Job: carry three copper segments on a motor's 2 mm shaft, insulated from it and from each other, while coil ends are soldered to their legs. Datum: the rotor core's rear face, with one core arm at 0 degrees.

The segments lie between radii of 1.8 and 2.2 mm. They stand from 2.8 to 7.6 mm and span 106 degrees each from 3.5 mm up; below that they are only as wide as their legs. Their legs, 1 mm wide and 0.4 mm thick, run out at 60, 180 and 300 degrees, at the 2.8 mm level. A fibre ring binds the segments inward.

The hub stands on the core, and a baffle on the shaft closes on its far end at 7.6 mm. Round its foot lies a 0.6 mm insulator with a 4.6 mm hole and a slot, 0.92 mm wide to radius 2.62 mm, at 0 degrees. Insulator walls at radius 2.7 mm limit the hub up to 3.1 mm. 300,000 a year.

Soldering takes place a few millimetres from this part, so it is moulded in PPS with 40% glass, which melts near 280 °C and stays stiff close to the heat.

The bore is 2.01 mm, a sliding fit. The core and the baffle trap the hub endways, and a key 0.8 mm wide in the insulator's slot sets its angle, so it needs no press fit that could crack a thin wall.

The foot is 4.4 mm across. Above it a flange of 5.2 mm, the most that the insulator's walls allow with 0.1 mm to spare, carries the legs in grooves 1.2 mm wide and 0.4 mm deep. These place the segments evenly.

The barrel is 3.6 mm across with a wall of 0.8 mm. Three ribs, 0.3 mm wide, keep the segments apart. They stand only 0.2 mm high, half the copper's thickness, so the carbons never touch them.

The part in build123d (millimetres):

```python
"""Commutator hub. It slides on to the shaft, and is held between the core and the baffle.

The core's rear face, the brief's datum, is at z = 11.2 here; the core arm at 0 degrees lies along +x.
"""

from build123d import *

def level(z):
    return Plane.XY.offset(z)


LEAD_IN = 0.3
SHEET_T = 0.5
SHEETS = 12
CORE_Z = 5.2
CORE_H = SHEET_T * SHEETS
COMMUTATOR_D = 4.4
SEGMENT_T = 0.4
LEG_W, LEG_R, LEG_Z, SEGMENT_END_Z = 1, 6, 14, 18.8
HUB_BORE, HUB_FOOT_D, HUB_FLANGE_D, HUB_FLANGE_T, HUB_KEY_W, HUB_KEY_R = 2.01, 4.4, 5.2, 0.8, 0.8, 2.5
HUB_RIB_W, HUB_RIB_H = 0.3, 0.2  # between the segments, below the track


def turned(*corners):
    """A half section in the XZ plane, from (radius, z) corners, to revolve about z."""
    with BuildSketch(mode=Mode.PRIVATE) as section:
        Polygon(*corners, align=None)
    return Plane.XZ * section.sketch


def bore_section(d, top, bottom, lead_in=LEAD_IN):
    """A through bore with a lead-in at each end."""
    r = d / 2
    return turned((0, bottom), (r + lead_in, bottom), (r, bottom + lead_in), (r, top - lead_in), (r + lead_in, top), (0, top))


foot_z, barrel_r, top_z = CORE_Z + CORE_H, COMMUTATOR_D / 2 - SEGMENT_T, LEG_Z + SEGMENT_T
flange_z = LEG_Z - HUB_FLANGE_T
with BuildPart() as hub:
    revolve(turned((0, foot_z), (HUB_FOOT_D / 2, foot_z), (HUB_FOOT_D / 2, flange_z), (HUB_FLANGE_D / 2, flange_z), (HUB_FLANGE_D / 2, top_z),
                   (barrel_r, top_z), (barrel_r, SEGMENT_END_Z), (0, SEGMENT_END_Z)), Axis.Z)
    # The key clocks the segments to the arms; a groove takes each segment's leg, and ribs keep them apart
    with BuildSketch(level(foot_z)):
        Rectangle(HUB_KEY_R, HUB_KEY_W, align=(Align.MIN, Align.CENTER))
    extrude(amount=flange_z - foot_z)
    with BuildSketch(level(LEG_Z)):
        with PolarLocations(0, 3, 60):
            Rectangle(LEG_R, LEG_W + 0.2, align=(Align.MIN, Align.CENTER))
        Circle(barrel_r, mode=Mode.SUBTRACT)
    extrude(amount=SEGMENT_T, mode=Mode.SUBTRACT)
    with BuildSketch(level(top_z)), PolarLocations(0, 3):
        Rectangle(barrel_r + HUB_RIB_H, HUB_RIB_W, align=(Align.MIN, Align.CENTER))
    extrude(amount=SEGMENT_END_Z - top_z)
    revolve(bore_section(HUB_BORE, SEGMENT_END_Z, foot_z, 0.2), Axis.Z, mode=Mode.SUBTRACT)

result = hub.part
```
